The left aileron's servo hangs on a cover that closes an opening under the wing. The skin there is 1 mm plastic and cannot hold screws, so it needs a surround inside. x runs aft from the wing's root leading edge, y outward from the aircraft's middle. The opening in the skin spans x 105 to 178 and y 963.5 to 1,040.5, and the skin curves gently along x. The cover is 0.5 mm smaller all round. Its raised middle, 66 x 59 mm, passes inward at x 108.5 to 174.5, y 972.5 to 1,031.5. It is held by 2.2 mm tapping screws, 9.5 mm long, at x 113 and 170, y 968 and 1,036. A rib face stands at y 1,045.6. At stall the servo pulls with 50 N and twists the cover by 1.2 N m. Make 20 a year.

The surround has to follow the skin's curve and hold four screws, and there are only twenty a year. Printing it in PA12 powder gives both without a tool, and nylon takes tapping screws well.

It is a ring, 83 x 87 mm outside and 67 x 60 inside, 3 mm thick. The outer 5 mm are bonded to the skin all round the opening. The inner part is the seat for the cover: 2.5 mm wide in front and behind, 8 mm at the two ends, where the screws sit. Its outboard edge also meets the rib, so it can be glued there too.

Four bosses, 7 mm across, rise to 9.5 mm above the skin and give the screws their full grip in 1.8 mm pilot holes. The screws are 57 mm apart along x, so 1.2 N m pulls each of one pair with about 10 N.

CAD program (CadQuery, mm):

```python
"""Left wing servo frame. x runs aft from the wing's root leading edge, z up from its chord line; y points right, so this left part lies at negative y."""

import math
import cadquery as cq

GLUE = 0.12  # bond line
RIM = 0.08  # half the bond line between two shells
ROUTER_R = 3.5  # inside corners of trimmed shells
KINK_Y, TIP_Y = 895, 1430
CHORD = 341
WING = dict(rows=[(KINK_Y, 0, CHORD), (TIP_Y, 115, 215)], camber=0.03)  # the outer panel: y, leading edge, chord
THICKNESS = 0.12
AILERON_HINGE_X = 255
AILERON_LINK_Y = 1020
WELL_LEDGE, WELL_SEAM, WELL_LAP = (2.5, 8), 0.5, 5  # the cover's seat along chord and span; the frame's bond to the skin
WELL_FRAME, WELL_BOSS, WELL_PILOT = 3, (7, 9.5), 1.8
WELL_FLANGE = 1.2
WING_WELL = (-147, -80, -48, 12)  # from and to along chord and span, from where the link crosses the hinge


def steps(start, end, step=16):
    count = max(round((end - start) / step), 2)
    return [start + (end - start) * k / count for k in range(count + 1)]


def rib_at(surface, y):
    """Leading edge and chord at y."""
    inner, outer = surface["rows"]
    t = (y - inner[0]) / (outer[0] - inner[0])
    return [a + (b - a) * t for a, b in zip(inner[1:], outer[1:])]


def naca(u, camber, way):
    """Height of a NACA four-digit section with its camber at 40 %, as a share of the chord."""
    half = 5 * THICKNESS * (0.2969 * math.sqrt(u) - 0.126 * u - 0.3516 * u ** 2 + 0.2843 * u ** 3 - 0.1036 * u ** 4)
    return camber * (1 - ((u - 0.4) / (0.4 if u < 0.4 else 0.6)) ** 2) + way * half


def height(surface, x, y, way):
    """The inside of the upper (way 1) or lower (-1) skin."""
    lead, chord = rib_at(surface, y)
    return chord * naca((x - lead) / chord, surface["camber"], way)


def curve(points):
    return cq.Edge.makeSpline(points, parameters=list(range(len(points))))


def on_skin(x, y, rise):
    x, y = AILERON_HINGE_X + x, AILERON_LINK_Y + y
    return cq.Vector(x, y, height(WING, x, y, -1) + rise)


def under(x, y):
    """A plane on the cover's outside, z pointing out of it."""
    along = on_skin(x + 1, y, 0) - on_skin(x - 1, y, 0)
    across = on_skin(x, y + 1, 0) - on_skin(x, y - 1, 0)
    return cq.Plane(on_skin(x, y, -WELL_FLANGE), along, across.cross(along))


def plan(grow=0.0, ledge=WELL_LEDGE):
    """The well's rounded outline as a tall block through the skin."""
    front, rear, inner, outer = WING_WELL
    middle = (AILERON_HINGE_X + (front + rear) / 2, AILERON_LINK_Y + (inner + outer) / 2, 0)
    return (
        cq.Workplane("XY", origin=middle)
        .box(rear - front + 2 * (ledge[0] + grow), outer - inner + 2 * (ledge[1] + grow), 80)
        .edges("|Z")
        .fillet(ROUTER_R + grow)
    )


def layer(low, high):
    """A sheet that follows the skin, between two heights above its inside."""
    front, rear, inner, outer = WING_WELL

    def band(y):
        below, above = ([on_skin(x, y, rise) for x in steps(front - 12, rear + 12, 10)] for rise in (low, high))
        return cq.Wire.assembleEdges([
            curve(below),
            cq.Edge.makeLine(below[-1], above[-1]),
            curve(above[::-1]),
            cq.Edge.makeLine(above[0], below[0]),
        ])

    return cq.Workplane(obj=cq.Solid.makeLoft([band(y) for y in steps(inner - 16, outer + 16, 30)]))


def well_frame():
    """Bonded inside the skin; the cover is screwed to it."""
    front, rear, inner, outer = WING_WELL
    floor, (boss, high) = GLUE - RIM, WELL_BOSS
    screws = [under(x, y) for x in (front + 5, rear - 5) for y in (inner - WELL_LEDGE[1] / 2, outer + WELL_LEDGE[1] / 2)]

    frame = plan(WELL_SEAM + WELL_LAP).intersect(layer(floor, floor + WELL_FRAME)).cut(plan(ledge=(0, 0)))
    for screw in screws:
        frame = frame.union(cq.Workplane(screw).workplane(offset=-WELL_FLANGE - 1).circle(boss / 2).extrude(1 - high))
    for screw in screws:
        frame = frame.cut(cq.Workplane(screw).circle(WELL_PILOT / 2).extrude(high + 3, both=True))
    return frame


result = well_frame().mirror("XZ")
```
